- Cutting jaw and lever of one-handed pruning shears for green stems; 200,000 a year. Used wet, wiped and oiled.
- Datum: pivot at (0, 0), y toward the tips, cutting plane z = 0. This part lies behind it.
- Pivot screw: M8 × 0.75, fixed in this part, with a 13 mm nut behind.
- The hook slides on z = 0. Closed, it covers the band between its hollow edge, with corners (-4.4, 10.6), (-12.6, 33), (-2.1, 54.6) rounded to 9, 42 and 1.2 mm, and its back, with corners (-21.6, 31.5), (-4.8, 55.6) rounded to 50 and 1.6 mm. It opens 35°.
- A stop pin, 6.4 mm across and 3 mm long, circles behind z = 0 at radius 16.2. It must halt at 180.5°, touching at -40° from its centre, with 1,430 N.
- Latch rivet: 3 mm shank at (-5, -21.7).
- Plastic grip: x -19 to -4 at y = -65, -22 to -8 at -97, -28 to -15 at -123. Its peg, 11 mm across, points along +x at y = -44 to x = 4.5 and takes 680 N endwise.
- Loads: 300 N at y = -100; 1,200 N on the edge 25 mm out.

The edge must stay keen while the same piece carries 30 Nm of bending, so it is O1 tool steel, 3 mm thick, blanked from coil, hardened to about 56 HRC and ground.

The bevel is 22° and only on the back; the front stays flat for the hook to slide on. The edge is ground 0.4 mm inside the blanked outline, which removes the rough blanked rim. At the heel the bevel runs out in a 1.5 mm radius, since a sharp step there would crack.

The hub stays inside the pin's path up to a flat shoulder, square to the pin's push. The pivot hole is tapped and countersunk to 8.8 mm, which keeps the thread's burr off the sliding face. The rivet's hole is 3.1 mm.

The tang runs nearly the whole length of the grip, with two notches on its inner edge to key the plastic. A tongue 5 mm wide reaches into the peg and stops 2.5 mm short of its end.

The part in CadQuery (millimetres):

```python
"""Blade."""

from math import cos, radians, sin, tan
import cadquery as cq


def polar(radius, angle, centre=(0, 0)):
    return (centre[0] + radius * cos(radians(angle)), centre[1] + radius * sin(radians(angle)))


OPEN = 35
BLADE_T = 3
THREAD_D = 8
COUNTERSINK = 8.8
PIN_RADIUS, PIN_ANGLE = 16.2, 145.5
PIN_STOP_D = 6.4
STOP_FACING = -40  # from the pin to the blade's shoulder, fully open
STOP_AT = polar(PIN_STOP_D / 2, STOP_FACING, polar(PIN_RADIUS, PIN_ANGLE + OPEN))
LATCH_AT = (-5, -21.7)
RIVET_HOLE = 3.1
SPRING_X = 4.5
SPRING_Y = -44
TONGUE_W, TONGUE_COVER = 5, 2.5  # a tongue of the tang stiffens the grip's peg
BEVEL, BEVEL_STOCK = 22, 0.4  # on the blade's back; the edge is ground that far back from the blank's outline
BEVEL_LAND = -BEVEL_STOCK * tan(radians(BEVEL))  # less than none: the bevel runs out in the ground face
RUN_OUT_R = 1.5  # the bevel ends at the heel in a radius, where a sharp step would crack


def tongue(side, root):
    """The corners of the tang's tongue, from the tang's edge at x = root; side is -1 for a tang left of the peg's end."""
    tip, half = SPRING_X + side * TONGUE_COVER, side * TONGUE_W / 2
    return [(x, SPRING_Y + y, 1.8) for x, y in ((root, half), (tip, half), (tip, -half), (root, -half))]


BLADE_EDGE = [(-4.1, 54, 0.8), (-15.9, 33.5, 48), (-8.2, 4.1, 1.5)]  # it runs on past the crossing of the open jaws
BLADE_HUB = [(-12.2, 2.6, 2), (*polar(2, STOP_FACING + 90, STOP_AT), 1.5), (*polar(0.6, STOP_FACING - 90, STOP_AT), 0.8),
             (-12.6, -6.8, 3)]  # inside the stop pin's path, up to the shoulder that it meets
BLADE_TANG = [(-16.8, -23.8, 0.8), (-20, -38, 30), (-16.2, -63, 60), (-18.8, -99, 100), (-24.6, -120.5, 40), (-30.2, -131.3, 2), (-26, -134.3, 2),
              (-19.8, -125.2, 20), (-15.8, -115, 2), (-17, -112, 2), (-14.3, -110, 2), (-11.8, -101.5, 2), (-13.2, -98.5, 2), (-10.8, -96, 2),
              (-7.3, -62, 60), *tongue(-1, -7.3), (-7.3, -36, 2), (-4.1, -34.6, 2), (-4.1, -31, 2)]
BLADE = [*BLADE_EDGE, *BLADE_HUB, (-15.6, -16.8, 15), (-19.7, -22.8, 0.5), *BLADE_TANG, (14.2, -8, 12), (13, 3.8, 10), (2.3, 31.5, 150)]


def rounding(before, corner, after):
    """The start, middle and end of the arc that rounds a corner (x, y, radius)."""
    tip, radius = cq.Vector(*corner[:2]), corner[2]
    back = (cq.Vector(*before[:2]) - tip).normalized()
    ahead = (cq.Vector(*after[:2]) - tip).normalized()
    half = back.getAngle(ahead) / 2
    reach = radius / tan(half)
    middle = tip + (back + ahead).normalized() * (radius / sin(half) - radius)
    return [p.toTuple()[:2] for p in (tip + back * reach, middle, tip + ahead * reach)]


def outline(corners):
    """A closed outline from corners (x, y, radius)."""
    arcs = [rounding(corners[i - 1], corners[i], corners[(i + 1) % len(corners)]) for i in range(len(corners))]
    sketch = cq.Workplane("XY").moveTo(*arcs[0][0]).threePointArc(*arcs[0][1:])
    for start, middle, end in arcs[1:]:
        sketch = sketch.lineTo(*start).threePointArc(middle, end)
    return sketch.close()


def wheel(corners, before, after):
    """What grinding takes off the blade's back, along the cutting edge, run on past its first and last corner
    by the lengths before and after (negative: it stops short of the corner).
    The wheel's corner leaves its radius at the path's end."""
    a, b, c = (cq.Vector(*p[:2]) for p in corners)
    start = a + (a - b).normalized() * before
    end = c + (c - b).normalized() * after
    bend = rounding(*corners)
    path = (
        cq.Workplane("XY")
        .moveTo(start.x, start.y)
        .lineTo(*bend[0])
        .threePointArc(bend[1], bend[2])
        .lineTo(end.x, end.y)
        .wire()
    )

    along = (b - a).normalized()
    rise = tan(radians(BEVEL))
    top = -BLADE_T - 0.2
    return (
        cq.Workplane(cq.Plane(origin=start, xDir=cq.Vector(0, 0, 1).cross(along), normal=along))
        .polyline([(-2, 2 * rise - BEVEL_LAND), ((-top - BEVEL_LAND) / rise, top), (-2, top)])
        .close()
        .sweep(path)
        .faces("<Y")
        .edges(">(1,0,1)")
        .fillet(RUN_OUT_R)
    )


result = (
    outline(BLADE)
    .extrude(-BLADE_T)
    .pushPoints([LATCH_AT])
    .hole(RIVET_HOLE)
    .pushPoints([(0, 0)])
    .cskHole(THREAD_D, COUNTERSINK, 90)
    .cut(wheel(BLADE_EDGE, 6, -1.6))
)
```
